Each end of a crusher's swinging jaw holds a roller bearing in a 380 bore. Your cover closes that bore, holds the bearing's outer ring endwise and keeps grease in and grit out. It sees no crushing force, only the jaw's stray side thrust.

Take the jaw's end face as datum; it is 500 across. The bearing's ring lies 9 mm inside it. A 0.5 gasket goes under the cover, and the two covers together should leave the bearings 0.3 of end play. The jaw has eight M16 threads on a 440 circle.

A seal ring turns with the shaft at 275 rpm. Its hub is 220 across. Its flange stands 22.5 outside the datum and carries two tongues pointing inward, 8 long and 6 thick, with inner radii of 126 and 142. Nothing may rub. The cover must come off after years of dust. 120 a year.

The seal decides this part's outer face. Two turned grooves, 8 wide and 8 deep, receive the ring's tongues with 1 mm on either side and 2 at the bottom. The hole is 222, again 1 mm clear of the hub. Dust has to turn several corners, and nothing wears.

With a 20 mm flange on its gasket, the face lies 2 mm short of the ring's flange. The spigot is 9.35 long: after the gasket it stops 0.15 short of the bearing, and two covers make the 0.3. Thinner or thicker gaskets trim it.

The load is light and the shape is round, so I use cast iron. It is sand-cast and turned, with the recess inside the spigot left as cast. The spigot is 379.9 across, to centre the grooves in the bore. Eight 17.5 holes take the screws, and two M12 threads between them let screws push a stuck cover off. Draw the seal ring off the shaft first: its flange overlaps the cover and stops it after 2 mm.

The model, in FreeCAD:

```python
"""Jaw cover. z = 0 is the flange's underside, which lies on the gasket, 0.5 outside the jaw's end face; z points outward, away from the bearing."""

from math import cos, radians, sin, tan

import FreeCAD as App
import Part
from FreeCAD import Vector

POCKET_DRAFT = 3
STOCK = 5
CAST_R = 6
CLEAR = {8: 9, 12: 13.5, 16: 17.5, 20: 22, 24: 26, 42: 48}
COVER_SCREW_D = 16
FORCING_D = 12  # screws in these holes push a cover off, or an eye bolt lifts it
JAW_BRG_D, JAW_BRG_W, JAW_BRG_X = 380, 126, 200  # ISO 15, 22336
JAW_BRG_OUT = JAW_BRG_X + JAW_BRG_W / 2
GASKET_T = 0.5
JAW_END_PLAY = 0.3  # measured with the covers tight, and set to 0.2 to 0.4 by the choice of gasket card; each bearing has about 1 more in itself
COVER_T, SPIGOT_WALL, SPIGOT_PLAY = 20, 20, 0.1
JAW_COVER_PCD, JAW_COVER_SCREWS = 440, 8
JAW_SEAL_D = 220
SEAL_GAP = 1
TONGUE_W = 6
TONGUE_H = 8
TONGUE_STEP = 16
BARREL_R = 250
JAW_X = 272


def polar(length, angle, start=(0, 0)):
    return start[0] + length * cos(radians(angle)), start[1] + length * sin(radians(angle))


def slope(run, angle):
    return run * tan(radians(angle))


JAW_COVER_HOLES = [polar(JAW_COVER_PCD / 2, (k + 0.5) * 360 / JAW_COVER_SCREWS) for k in range(JAW_COVER_SCREWS)]
JAW_COVER = 2 * BARREL_R, JAW_BRG_D, JAW_X + GASKET_T - JAW_BRG_OUT - JAW_END_PLAY / 2, JAW_SEAL_D


def drill(places, d, depth):
    return [Part.makeCylinder(d / 2, depth, Vector(x, y, COVER_T - depth)) for x, y in places]


def tongues(hub_d):
    """The inner radii of a labyrinth's two tongues."""
    return [hub_d / 2 + k * TONGUE_STEP for k in (1, 2)]


def cover_body(d, bore, spigot, hub_d):
    """Revolves the half section about z; the recess inside the spigot stays as cast."""
    hole, r = hub_d / 2 + SEAL_GAP, (bore - SPIGOT_PLAY) / 2
    wall = bore / 2 - SPIGOT_WALL
    corner = wall - slope(spigot + STOCK, POCKET_DRAFT)

    # the cast radius in the corner of the recess
    centre = corner - slope(CAST_R, (90 - POCKET_DRAFT) / 2), -CAST_R
    start, middle, end = [polar(CAST_R, angle, centre) for angle in (90, (90 + POCKET_DRAFT) / 2, POCKET_DRAFT)]
    arc = Part.Arc(*[Vector(x, 0, z) for x, z in (start, middle, end)]).toShape()

    points = [end, (wall - slope(STOCK, POCKET_DRAFT), -spigot), (r - 1.5, -spigot), (r, 1.5 - spigot), (r, 0),
              (d / 2 - 1.5, 0), (d / 2, 1.5), (d / 2, COVER_T - 2), (d / 2 - 2, COVER_T), (hole, COVER_T), (hole, 0), start]
    outline = Part.makePolygon([Vector(x, 0, z) for x, z in points])
    section = Part.Face(Part.Wire([arc] + outline.Edges))
    return section.revolve(Vector(0, 0, 0), Vector(0, 0, 1), 360)


def ring(r0, r1, z0, z1):
    base = Vector(0, 0, z0)
    return Part.makeCylinder(r1, z1 - z0, base).cut(Part.makeCylinder(r0, z1 - z0, base))


def cover_grooves(hub_d):
    return [ring(r - SEAL_GAP, r + TONGUE_W + SEAL_GAP, COVER_T - TONGUE_H, COVER_T + STOCK) for r in tongues(hub_d)]


def forcing_holes():
    """Two places on a cover's face, opposite each other and midway between screws."""
    return [polar(JAW_COVER_PCD / 2, angle + 360 / JAW_COVER_SCREWS) for angle in (0, 180)]


sizes = JAW_COVER
holes = JAW_COVER_HOLES

hub_d = sizes[-1]
part = cover_body(*sizes)
for groove in cover_grooves(hub_d):
    part = part.cut(groove)
for hole in drill(holes, CLEAR[COVER_SCREW_D], COVER_T) + drill(forcing_holes(), FORCING_D, COVER_T):
    part = part.cut(hole)

result = part
Part.show(result)
```
